A small loudspeaker lies face first in a ring inside a toy guitar, and this part keeps it there. The datum is the plane on which two bosses end; the speaker is on the near side.

1. The bosses are 5.5 mm across with 2.1 mm pilot holes, 39 mm apart, one on each side of the speaker's axis.
2. The speaker is 27 mm across and weighs 6 g. The flat back of its magnet, 13 mm wide, lies 2 mm above the datum, midway between the bosses.
3. A foam disc, 8 mm across and 3 mm thick, goes between the two and must be squeezed by a third, so that nothing rattles.
4. In an 850 mm drop the speaker can press on the part with 30 N.
5. Yearly need: 100,000.

A bar across the two bosses is enough. Its flat top lies on the datum, which leaves 2 mm for the 3 mm foam and gives the squeeze asked for without any adjustment.

The bar is 47 x 8 mm and 2 mm thick, moulded in ABS. As a plain strip it would fail in the drop: 30 N in the middle of 39 mm is 290 N mm, and on an 8 x 2 mm section that makes 55 MPa, above the yield of about 42. Two ribs on the side away from the speaker, about 1.1 mm thick and 2 mm high, bring it down to about 37 MPa. Thickening the whole bar would work too, but uses more plastic and cools more slowly.

The ribs are 31 mm long and stop short of the ends, so that the heads of two 2.6 mm screws find a flat seat round the 2.9 mm holes.

CAD program (CadQuery, mm):

```python
"""Speaker clamp."""

import cadquery as cq

WALL = 2
RIB = 1.2
DRAFT = 1.5
SCREW_HOLE = 2.9
CLAMP_SPAN = 39
CLAMP_W = 8


def make_speaker_clamp():
    plate = (
        cq.Workplane("XY", origin=(0, 0, -WALL))
        .slot2D(CLAMP_SPAN + CLAMP_W, CLAMP_W)
        .extrude(WALL, taper=DRAFT)
    )
    ribs = (
        cq.Workplane("XY", origin=(0, 0, -1))
        .pushPoints([(0, y) for y in (-2.6, 2.6)])
        .slot2D(CLAMP_SPAN - 8, RIB)
        .extrude(1 - 2 * WALL, taper=DRAFT)
    )
    return (
        plate.union(ribs)
        .faces(">Z")
        .workplane(origin=(0, 0, 0))
        .rarray(CLAMP_SPAN, 1, 2, 1)
        .hole(SCREW_HOLE)
    )


result = make_speaker_clamp()
```
